A thin steel dust strip lies along a slider's body and passes through the moving slider. This piece carries it over the slider's table. Heights are from the mounting face, lengths from the slider's middle.

- Strip: stainless, 24 mm wide, 0.1 thick, underside 39 high. It must be flat again 40 mm either side of the middle, and stay under 400 MPa in bending.
- Channel through the table: 27.6 wide and 50 long. Its floor is 44.5 high within 8 mm of the middle, falls to 41.6 at 21 mm and stays there.
- Two holes in the floor, 1.9 mm wide and 2 deep, 10 mm either side and 3 mm forward of the middle.
- A cover closes the channel 47 high.
- The strip slides over the piece at 0.4 m/s, ungreased, and must not wander sideways against the steel.
- 6,000 a year.

The strip slides over this piece all its life, so it is moulded in acetal, which runs dry on steel.

The strip has to clear the channel floor and stay under the cover, so the crest is 46 high. That is a 7 mm rise and leaves 1.5 mm of plastic over the floor. The top is flat for 20 mm and then curves down on a radius of 33.9 mm, the arc that brings the strip level at 40 mm. Bending stress is 190,000 x 0.1 / (2 x 33.9) = 280 MPa.

The underside follows the channel's floor, so the piece rests on it over its whole 44 mm length. Low rails at both edges, 0.7 mm high and 25.2 apart, keep the strip central with 0.6 mm a side; they end 0.3 mm under the cover.

Two 1.5 mm pegs drop loosely into the floor's holes. The cover and the strip's own tension hold the piece down, so it needs no screw.

The part in OpenSCAD (millimetres):

```openscad
// Strip ramp. Lies in the slider's channel and lifts the strip

$fn = 96;

TOP_H = 39;
// its wave through the slider
STRIP_RISE = 7;
STRIP_CREST = 10;
STRIP_FOOT = 40;
WAVE_R = (pow(STRIP_FOOT - STRIP_CREST, 2) + pow(STRIP_RISE, 2)) / (4 * STRIP_RISE);
CHANNEL_FLOOR = [[8, 44.5], [21, 41.6]];
PAD_H = 50;
PEG_D = 1.5;
PEG_L = 1.5;
RAMP_L = 44;
RAMP_W = 27;
RAMP_RAIL_W = 0.9;
RAMP_RAIL_L = 14;
RAMP_RAIL_H = 0.7;
RAMP_PEGS = [for (side = [-1, 1]) [side * 10, -3]];
eps = 0.01;

// A whole outline from its right half.
function both_sides(half) =
    concat(half, [for (i = [len(half) - 1 : -1 : 0]) [-half[i].x, half[i].y]]);

function channel_floor(reach) =
    both_sides([[reach, CHANNEL_FLOOR[1].y], CHANNEL_FLOOR[1], CHANNEL_FLOOR[0]]);

module ramp_profile() {
    intersection() {
        hull()
            for (side = [-1, 1])
                translate([side * STRIP_CREST, TOP_H + STRIP_RISE - WAVE_R])
                    circle(r = WAVE_R, $fn = 360);
        polygon(concat(channel_floor(RAMP_L / 2),
                       [[-RAMP_L / 2, PAD_H], [RAMP_L / 2, PAD_H]]));
    }
}

module ramp() {
    rotate([90, 0, 90])
        linear_extrude(height = RAMP_W, center = true)
            ramp_profile();

    for (x = [-RAMP_W / 2, RAMP_W / 2 - RAMP_RAIL_W])
        translate([x, -RAMP_RAIL_L / 2, TOP_H + STRIP_RISE - eps])
            cube([RAMP_RAIL_W, RAMP_RAIL_L, RAMP_RAIL_H + eps]);

    for (peg = RAMP_PEGS)
        translate([peg.x, peg.y, CHANNEL_FLOOR[0].y - PEG_L])
            cylinder(d = PEG_D, h = PEG_L + eps);
}

ramp();
```
